- A cross member in the welded frame of a vacuum lifter. It joins an outer lengthwise tube to the middle one.
- Both tubes are 40 mm square with 5 mm corner radii, with their centre lines 260 mm apart and their top faces level.
- Pads hang from the outer tube, three to a side. In the worst case one cross member carries all three: 920 N, down, on the outer tube's centre line.
- It is welded all round to both tubes, and the frame is then powder-coated and baked at about 200 °C.
- The frame should stay light, as it is lifted with every panel.
- 480 a year.

The gap between the tubes is 260 − 40 = 220 mm, and that is the length. A square tube of the same 40 mm lies flush with its neighbours above and below, and square saw cuts will do without any shaping. They touch only the flat of the neighbours' sides: along the top and the bottom the 5 mm corner radius leaves a groove, 1 mm wide at the inside of the tie's wall and 5 mm at its outside. The weld must fill it to the wall's full thickness, as these two walls carry most of the bending.

At the middle tube's face, 920 N × 240 mm gives 221 N m. A 2 mm wall has a section modulus of about 3400 mm³, so the stress is 65 MPa; S235 yields at 235. More wall would only add mass.

Welded all round, the tube is sealed. In the oven its air would rise to 1.6 times its pressure, and during welding it would blow through the last of the seam. A 4 mm vent in the middle of the underside lets it out, where it can't be seen from above.

The part in build123d (millimetres):

```python
"""Tie."""

import math
from typing import NamedTuple
from build123d import *

UP = (0, 0, 1)


class Hole(NamedTuple):
    """A drilled hole. With tap, d is the thread's diameter and tap its depth."""

    at: tuple
    along: tuple
    d: float
    depth: float
    tap: float = 0
    pitch: float = 0
    through: bool = False
    reamed: bool = False

    @property
    def core(self):
        return round((self.d - self.pitch) * 20) / 20


TUBE = 40
TUBE_R = 5
TIE_WALL = 2
PAD_PITCH = 260
TIE_L = PAD_PITCH - TUBE
VENT = Hole((0, 0, -TUBE / 2), UP, 4, TIE_WALL, through=True)


def drill(holes):
    """Cuts the holes into the part that is being built."""
    for hole in holes:
        r = hole.core / 2
        thread = [(hole.d / 2, 0), (hole.d / 2, hole.tap)] if hole.tap else [(r, 0)]
        core = [(r, hole.tap)] * (0 < hole.tap < hole.depth) + [(r, hole.depth)] * (hole.tap < hole.depth)
        point = 0 if hole.through else r * math.tan(math.radians(31))
        revolve(Plane(hole.at, z_dir=hole.along) * section([(0, 0), *thread, *core, (0, hole.depth + point)]), Axis(hole.at, hole.along), mode=Mode.SUBTRACT)


def section(points):
    """Half the section of a round piece, from (radius, z)."""
    return Face(Wire.make_polygon([(r, 0, z) for r, z in points]))


def square_tube(w, h, wall, radius):
    with BuildSketch() as sketch:
        RectangleRounded(w, h, radius)
        RectangleRounded(w - 2 * wall, h - 2 * wall, radius - wall, mode=Mode.SUBTRACT)
    return sketch.sketch


def frame_tube(wall, length):
    extrude(Plane.YZ * square_tube(TUBE, TUBE, wall, TUBE_R), length / 2, both=True)


with BuildPart() as tube:
    frame_tube(TIE_WALL, TIE_L)
    drill([VENT])

result = tube.part
```
